Formed ABS skirts hang round a robot's steel deck, and small brackets carry them. Design the bracket. Datum: the skirt's inner face, with distances measured inward along the deck's top.

- The skirt has no holes; the bracket must hold on its plain inner face.
- Deck: 5 mm thick, edge at 43 mm, with two M5 threads at 50 mm, 36 mm apart.
- The skirt's rim reaches to 37 mm, and its top wall lies 15 mm above the deck.
- Screws are driven from above, and the skirt must come off for repair.
- One bracket may have to bear 100 N downward at the skirt.
- A machine takes ten, which makes 3000 a year.

The skirt is ABS, so an ABS block can be glued to it without a screw showing outside. A plain block sawn from 10 mm sheet and drilled twice needs no mould, even at 3000 a year.

It is 57 mm long: 43 mm bridges from skirt to deck edge, and 14 mm rests on the deck. The 5.5 mm holes lie at 50 mm, where the screw heads are clear of the skirt's rim. A width of 60 mm covers both threads and gives 600 mm² of glue.

With 100 N at the skirt, the block bends over the deck's edge: 100 × 43 / 1000 = 4.3 MPa, low for ABS. The screws lie only 7 mm behind that edge, so together they hold about 610 N. That short lever is the price of a small deck.

The model, in CadQuery:

```python
"""Skirt block."""

import cadquery as cq

BLOCK = (57, 60, 10)
CLEAR = {3: 3.4, 4: 4.5, 5: 5.5, 6: 6.6, 8: 9, 12: 13}

BLOCK_SCREWS = [(BLOCK[0] - 7, y) for y in (-18, 18)]

result = (
    cq.Workplane("XY")
    .box(*BLOCK, centered=(False, True, False))
    .pushPoints(BLOCK_SCREWS)
    .circle(CLEAR[5] / 2)
    .cutThruAll()
)
```
